- Closes the service window in the right side of a robot's turret and lets the arm's wiring conduit out.
- Coordinates: x forward of the base axis, z above the robot's foot, in mm.
- Turret: a flat milled face with corners at (−92, 220), (78, 220), (78, 292), (44, 350), (−15, 379) and (−92, 274), rounded by 10 mm, the fifth by 30. The casting's draft brings most of the face's edge 2.5 mm inside this outline.
- Window in it: within x −56 to 52 and z 238 to 340.
- M6 threads, 11 mm deep, at (−74, 266), (−17, 354), (66, 270) and (66, 240).
- Conduit: 35 mm across, leaves square to the face at (6, 303), then bows forward and up, and sways as the shoulder moves.
- A steel bracket for the conduit's clamp hangs on the cover's back; its flat foot is 56 mm wide, centred on x = 6, from z 250 to about 273.
- Handled at each service; coolant mist.
- 1,500 a year.

This is a flat lid that also carries the conduit's bracket, so it has to be weldable sheet. It is 3 mm DC01 steel, cut by laser with no bends. The edges are tumbled because hands meet them, and the cover is painted once the bracket is welded on.

The outline stays 3 mm inside the one given for the turret's face. The casting's draft takes 2.5 mm of this along most of the edge, so there the cover ends 0.5 mm inside the milled face, and as drawn no edge stands proud. A casting that runs small can use up the 0.5 mm; the edge that then shows is a tumbled one. The outline still covers the whole window. Four 6.6 mm holes take M6 screws.

The conduit's opening is an oval rather than a round hole. It joins a 23 mm radius at (−2, 288) to a 28 mm radius at (12, 308), so it is longest and widest toward the upper front, where the conduit bows away. At the conduit's straight exit about 7 mm stays free at the closest side. The price is an opening that does not seal against mist.

The part in CadQuery (millimetres):

```python
"""Side cover."""

import math
import cadquery as cq

CLEARANCE = {3: 3.4, 4: 4.5, 5: 5.5, 6: 6.6, 8: 9, 10: 11, 12: 13.5, 16: 18}


def polar(radius, angle, centre):
    return centre[0] + radius * math.cos(math.radians(angle)), centre[1] + radius * math.sin(math.radians(angle))


SIDE_FACE = -156
SIDE_COVER_THICK = 3
SIDE_OUTLINE = [(-92, 220), (78, 220), (78, 292), (44, 350), (-15, 379), (-92, 274)]
SIDE_CORNER, SIDE_TOP_CORNER = 10, 30  # corner radii of the outline
SIDE_SPOTS = [(-74, 266), (-17, 354), (66, 270), (66, 240)]
SIDE_COVER_INSET = 3
SIDE_COVER_OVAL = [(-2, 288, 23), (12, 308, 28)]

plane = cq.Workplane("XZ", origin=(0, SIDE_FACE, 0))

cover = (
    plane.polyline(SIDE_OUTLINE)
    .close()
    .offset2D(-SIDE_COVER_INSET, "intersection")
    .extrude(SIDE_COVER_THICK)
    .edges("|Y and (not >Z)")
    .fillet(SIDE_CORNER - SIDE_COVER_INSET)
    .edges("|Y and >Z")
    .fillet(SIDE_TOP_CORNER - SIDE_COVER_INSET)
)

# The oval window: two circles joined by their tangents
(u0, v0, r0), (u1, v1, r1) = SIDE_COVER_OVAL
low, high = (u0, v0), (u1, v1)
heading = math.degrees(math.atan2(v1 - v0, u1 - u0))
spread = math.degrees(math.acos((r0 - r1) / math.dist(low, high)))
oval = (
    plane.moveTo(*polar(r0, heading + spread, low))
    .threePointArc(polar(r0, heading + 180, low), polar(r0, heading - spread, low))
    .lineTo(*polar(r1, heading - spread, high))
    .threePointArc(polar(r1, heading, high), polar(r1, heading + spread, high))
    .close()
    .extrude(SIDE_COVER_THICK)
)

holes = plane.pushPoints(SIDE_SPOTS).circle(CLEARANCE[6] / 2).extrude(SIDE_COVER_THICK)

result = cover.cut(oval).cut(holes)
```
